The free end of a turning ball screw has to be kept central inside a hollow ram, whose greased 85 mm steel bore slides past it over 330 mm at up to 175 mm/s. The link is a sealed 6206 bearing (62 mm outside, 16 mm wide) fixed on the screw's end, and this part sits on its outer ring without turning. It also carries a polyurethane buffer ring, 80 mm outside, 67 mm bore and 15 mm thick, which lies from 9 to 24 mm behind the bearing's front face; at the end of travel the nut squeezes it by 3 mm and pushes it forward with about 4.5 kN. Room ends 16.8 mm ahead of the bearing's front face, at a plug, and 23 mm behind it, where the screw widens to 63 mm; air must pass as the ram moves, the ram is slid on from the front, and the yearly need is 120.

Since the bearing takes the rotation, the disc only slides along the steel bore, and CuSn12 bronze does that without seizing. It is turned to 84.8 mm, 0.2 mm under the bore, with a 1.5 mm chamfer in front where the ram comes over it.

The buffer's push has to reach the bearing, so a shoulder 3 mm thick stands behind the outer ring. It shears at 4,500 N / (π x 62 x 3 mm²) = 7.7 N/mm². A circlip groove in front of the bearing only keeps the disc from slipping off rearward.

The buffer is stretched by 1 mm onto a 68 mm boss and needs no other hold. The boss is 10 mm long: squeezed to 12 mm, the buffer still keeps the nut 2 mm away from the bronze.

Grease can fill the 0.1 mm gap round the disc, so six milled flutes, 4.4 mm deep in the rim, let the air through.

The part in CadQuery (millimetres):

```python
"""Tip disc. z runs rearward from its front face; the bearing's front face lies at z = 7."""

import cadquery as cq

STROKE = 330
OVERTRAVEL = 2  # from each end of the stroke to its buffer; the drive's absolute encoder keeps the limits
BUFFER_T = 15
EXTENSION = 94
EDGE = 0.5
LEAD_IN = 1.5
TUBE_L = 669
TUBE_Y = -32
RAM_BORE = 85
RAM_IN, RAM_OUT = -EXTENSION - OVERTRAVEL, STROKE - EXTENSION + OVERTRAVEL
SENSOR_Y = TUBE_Y + TUBE_L
HUB_Z = 5
BEARING_W = 27
BEARINGS = 4
STACK_L = BEARINGS * BEARING_W
COVER_T = 21
COVER_SPIGOT = 3
COVER_Y = SENSOR_Y + HUB_Z - COVER_T
BEARING_Y = COVER_Y - COVER_SPIGOT - STACK_L
CARRIER_FLOOR = 15
REAR_BUFFER_Y = BEARING_Y - CARRIER_FLOOR - BUFFER_T
END_RING_T = 3
NUT_L = 210
NUT_Y = REAR_BUFFER_Y + RAM_IN - NUT_L
FRONT_BUFFER_Y = NUT_Y - END_RING_T - RAM_OUT - BUFFER_T
SCREW_Y = FRONT_BUFFER_Y + BUFFER_T - 1  # where the screw widens to 63 mm
TIP_BEARING_D = 62
TIP_BEARING_W = 16
TIP_NECK_L = 7
TIP_BEARING_Y = SCREW_Y - TIP_NECK_L - TIP_BEARING_W
DISC_D, DISC_T, DISC_BORE = RAM_BORE - 0.2, 16, 55
DISC_BOSS_D, DISC_BOSS_L = 68, 10  # holds the front buffer
DISC_GROOVE_D = 65
DISC_GROOVE_W = 2.15
DISC_FLUTE_D, DISC_FLUTE_CIRCLE, DISC_FLUTES = 12, 88, 6  # they pass the air
DISC_Y = FRONT_BUFFER_Y - DISC_T
DISC_BEARING_Z = TIP_BEARING_Y - DISC_Y


def profile(*points):
    """Half the section of a turned piece, from (diameter, z) pairs."""
    return cq.Workplane("XZ").polyline([(d / 2, z) for d, z in points]).close()


floor, end = DISC_BEARING_Z + TIP_BEARING_W, DISC_T + DISC_BOSS_L
disc = profile(
    (TIP_BEARING_D, 1), (TIP_BEARING_D + 2 * EDGE, 0), (DISC_D - 2 * LEAD_IN, 0), (DISC_D, LEAD_IN), (DISC_D, DISC_T - EDGE),
    (DISC_D - 2 * EDGE, DISC_T), (DISC_BOSS_D, DISC_T), (DISC_BOSS_D, end - 1), (DISC_BOSS_D - 2, end),
    (DISC_BORE + 2 * EDGE, end), (DISC_BORE, end - EDGE), (DISC_BORE, floor), (TIP_BEARING_D, floor),
).revolve(360, (0, 0, 0), (0, 1, 0))

groove = (
    cq.Workplane("XY", origin=(0, 0, DISC_BEARING_Z))
    .circle(DISC_GROOVE_D / 2)
    .extrude(-DISC_GROOVE_W)
)
flutes = (
    cq.Workplane("XY")
    .polarArray(DISC_FLUTE_CIRCLE / 2, 0, 360, DISC_FLUTES)
    .circle(DISC_FLUTE_D / 2)
    .extrude(end)
)

result = disc.cut(groove).cut(flutes)
```
